Five copper bars must be held and insulated on a motor's shaft, turning at up to 9,200 rpm. Lengths run rearward from the core's rear face.
- Shaft: ground, 5.00 mm; the piece is pressed on until it meets the core. Inside the core the shaft is knurled to 5.10, and the knurl tapers off over the first 0.3 behind it.
- Core: bare steel within 8 mm across. Its keyway is 1.3 wide, with its floor 3.8 from the axis, 12° anticlockwise (seen from the rear) of a bar's middle.
- Bars: 0.8 thick, 10.3 across outside, later skimmed to 10. The brush track runs from 14 to 21.6, with 0.5 between bars. Each has a foot and wire hook in front, at 8.5 to 12, and a claw bent inward behind the track.
- Coils are wound round the first 8 mm afterwards and need the room.
- Wires are welded under the hooks, so the piece must bear brief strong heat.
- Thrust washers run against the rear end, at 24.1.
- 500,000 a year.

The material has to insulate, stay stiff under the brushes and survive welding heat millimetres away. A thermoplastic would soften there and let the bars shift, so I use bakelite, moulded round the bars.

The first 8.3 mm is a slim neck, 7.5 across, which leaves the room to the coils. It then widens to a 12.8 collar that covers the bars' feet and holds them in front. Behind the track, a 9.8 cap surrounds the claws. Each bar is thus held at both ends, and nothing stands over the track.

Between the bars the resin lies 0.5 below the finished track, so brushes never touch it. These slits run out through the rear cap.

The bore is reamed to 4.98 for a light press on 5.00; more could crack the resin. A key, 1.2 wide and 2 long, has 0.05 of play a side in the keyway, which is under a degree. The neck and collar have 0.6° of draft.

The model, in CadQuery:

```python
"""Commutator hub. Its origin is the middle of the nose, which seats on the core; z points to the rear.
Values named _Z or _END run from the motor's front face, 39 ahead of that origin.
"""

from math import cos, radians, sin, tan
import cadquery as cq

LEAD_IN = 0.3
PLAY = 0.1
DRAFT = 0.6  # degrees, on mouldings
CAP_TURN = 12  # degrees from the mounting holes to the terminals
SHAFT_D = 5
POLES = 5  # teeth, coils and bars
CORE_Z = 11
SHEET_T = 0.5
SHEETS = 56
KEYWAY_R = 3.8
POLE_STEP = 360 / POLES
KEY_AT = 1.5 * POLE_STEP
CORE_L = SHEETS * SHEET_T  # the die gauges the strip and adds or drops sheets, to hold this within 0.25
CORE_END = CORE_Z + CORE_L
WIRE_D = 0.5
COMM_D, BAR_T, SKIM, BAR_Z, BAR_END = 10, 0.8, 0.15, 51.2, 60.6
SLIT_W, SLIT_DEPTH = 0.5, 0.5  # the resin stays this far under the track
HOOK_W, HOOK_R, HOOK_Z, HOOK_L, HOOK_BEND = 1.8, 6.3, 48.6, 2, 0.3
CLAW_W, CLAW_H, CLAW_SLOPE = 2, 0.9, 50  # each bar's rear end dives into the resin
COLLAR_D, COLLAR_Z = 12.8, 52.5  # its front end and riser lie under the hub's collar
HUB_D, HUB_CONE_Z, HUB_CAP_D, HUB_CAP_Z, HUB_END = 7.5, 47.3, 9.8, 62.9, 63.1
HUB_BORE = 4.98  # pressed on the ground shaft
KEY_W, KEY_L = 1.2, 2  # sets the timing within a degree
COMM_R = COMM_D / 2
BARREL_R = COMM_R + SKIM - BAR_T
RISER_Z = BAR_Z - HOOK_BEND - BAR_T
EYE_R = HOOK_R + BAR_T + WIRE_D / 2
BRUSH_SKEW = 24  # degrees that each brush stands beyond a quarter turn from its terminal, for a longer leaf
BRUSH_AT = CAP_TURN - BRUSH_SKEW  # from the middle of a magnet; the commutator is keyed as far, for neutral timing


def profile(corners):
    """A sketch through corners (u, v) or (u, v, radius)."""
    points = [c[:2] for c in corners]
    sketch = cq.Sketch().polygon(points + points[:1])
    for u, v, radius in (c for c in corners if len(c) == 3):
        sketch = sketch.reset().vertices(cq.selectors.NearestToPointSelector((u, v, 0))).fillet(radius)
    return sketch.reset()


def bar_skin():
    """Inner and outer line of a bar before skimming, each from the tip of its claw to the tip of its hook."""
    shelf, tight, wide = HOOK_R, HOOK_BEND, HOOK_BEND + BAR_T
    eye, top = WIRE_D / 2, HOOK_R + BAR_T
    slope = radians(CLAW_SLOPE)
    r, z = BARREL_R - CLAW_H, BAR_END + PLAY + tight * tan(slope / 2) + CLAW_H / tan(slope)
    tip = EYE_R + HOOK_L + radians(90) * (eye + BAR_T / 2)
    inner = [
        (r, z),
        (BARREL_R, BAR_END + PLAY + tight * tan(slope / 2), tight),
        (BARREL_R, RISER_Z, wide),
        (shelf, RISER_Z, tight),
        (shelf, HOOK_Z - eye - BAR_T, eye + BAR_T),
        (tip, HOOK_Z - eye - BAR_T),
    ]
    outer = [
        (r + BAR_T * cos(slope), z + BAR_T * sin(slope)),
        (COMM_R + SKIM, BAR_END + PLAY + wide * tan(slope / 2), wide),
        (COMM_R + SKIM, RISER_Z + BAR_T, tight),
        (top, RISER_Z + BAR_T, wide),
        (top, HOOK_Z - eye, eye),
        (tip, HOOK_Z - eye),
    ]
    return [[(c[0], c[1] - BAR_Z, *c[2:]) for c in line] for line in (inner, outer)]


def make_commutator_bar():
    inner, outer = bar_skin()
    bar = (
        cq.Workplane("XZ")
        .placeSketch(profile(inner + outer[::-1]))
        .revolve(POLE_STEP, (0, 0, 0), (0, 1, 0))
        .rotate((0, 0, 0), (0, 0, 1), -POLE_STEP / 2)
    )
    slit = cq.Workplane("XY").box(2 * COMM_D, SLIT_W, 4 * COMM_D)
    for angle in (-POLE_STEP / 2, POLE_STEP / 2):
        bar = bar.cut(slit.rotate((0, 0, 0), (0, 0, 1), angle))
    # Ahead of the brush track only the hook is left, and behind it only the claw
    for width, z in ((HOOK_W, -COMM_D), (CLAW_W, BAR_END - BAR_Z)):
        for y in (width / 2, -width / 2 - COMM_D):
            bar = bar.cut(
                cq.Workplane("XY", origin=(0, y, z)).box(2 * COMM_D, COMM_D, COMM_D, centered=False)
            )
    return bar


bore, neck, collar, floor, cap, lean = HUB_BORE / 2, HUB_D / 2, COLLAR_D / 2, COMM_R - SLIT_DEPTH, HUB_CAP_D / 2, radians(DRAFT)
section = [(bore, CORE_END + LEAD_IN), (bore + LEAD_IN, CORE_END), (neck, CORE_END), (neck + (HUB_CONE_Z - CORE_END) * lean, HUB_CONE_Z),
           (collar, HOOK_Z - WIRE_D / 2), (collar - (COLLAR_Z - HOOK_Z) * lean, COLLAR_Z, LEAD_IN), (floor, COLLAR_Z), (floor, BAR_END),
           (cap, BAR_END), (cap, HUB_CAP_Z), (neck, HUB_END), (bore, HUB_END)]
hub = (
    cq.Workplane("XZ")
    .placeSketch(profile([(c[0], c[1] - CORE_END, *c[2:]) for c in section]))
    .revolve(360, (0, 0, 0), (0, 1, 0))
)

bar = make_commutator_bar().translate((0, 0, BAR_Z - CORE_END))
for k in range(POLES):
    hub = hub.cut(bar.rotate((0, 0, 0), (0, 0, 1), (k + 0.5) * POLE_STEP))

# The slits between the bars run out at the rear
rear = cq.Workplane("XY", origin=(0, 0, BAR_END - CORE_END))
slits = (
    rear.polarArray(floor, 0, 360, POLES)
    .rect(COMM_R, SLIT_W)
    .extrude(HUB_END - BAR_END)
    .cut(rear.circle(floor).extrude(HUB_END - BAR_END))
)
hub = hub.cut(slits)

# The key enters the laminations' keyway
key = (
    cq.Workplane("XY", origin=(SHAFT_D / 2 + PLAY, 0, -KEY_L))
    .box(KEYWAY_R - SHAFT_D / 2 - 2 * PLAY, KEY_W, KEY_L + LEAD_IN, centered=(False, True, False))
    .edges("|Z")
    .fillet(LEAD_IN)
    .faces("<Z")
    .edges()
    .chamfer(2 * PLAY)
    .rotate((0, 0, 0), (0, 0, 1), KEY_AT - BRUSH_AT)
)

result = hub.union(key)
```
